Thin steel parts of a lifter need a strong M10 thread in two kinds of place, and one part should serve both. Six sit in 16 mm holes through the corner of square tubes with 4 mm walls, where a hand knob's screw presses with about 2.5 kN. There the part may reach at most 7.5 mm inwards from the corner's crown, because a bar slides behind it. Two sit in 16.3 mm holes in 6 mm plate and hold a roller's axle screw, whose thread runs from 3 to 16 mm below the plate's inner face. All work outdoors, and the yearly total is 960.

A 4 mm wall would hold fewer than three turns of M10, and a hand knob soon wears those out. A turned S355 boss 14 mm long gives nine turns for the knob and 11 mm of engagement for the axle screw.

The outside is 15.95 mm, which drops into the 16 mm hole and leaves 3 mm of metal round the thread. In the tube's corner the boss can sit half in and half out: 7 mm inwards keeps to the limit set by the sliding bar, and 7 mm outside leaves room for a weld all round. Both ends are alike, with 0.5 mm chamfers, so it cannot go in the wrong way round. At 960 a year a bar lathe makes it complete. In the tubes it is welded in before zinc plating, with the thread masked.

The part in CadQuery (millimetres):

```python
"""Screw boss. M10, for clamp screws and the rollers' axles."""

import cadquery as cq

RUN = 0.05  # comes off the outside, so that the boss drops into a 16 mm hole
LEAD = 1  # lead-in chamfer
BOSS_D, BOSS_LONG = 16, 14

d = BOSS_D - RUN
inside = 10
lead = LEAD / 2

result = (
    cq.Workplane("XY")
    .circle(d / 2)
    .circle(inside / 2)
    .extrude(BOSS_LONG)
    .faces("<Z or >Z")
    .edges()
    .chamfer(lead)
)
```
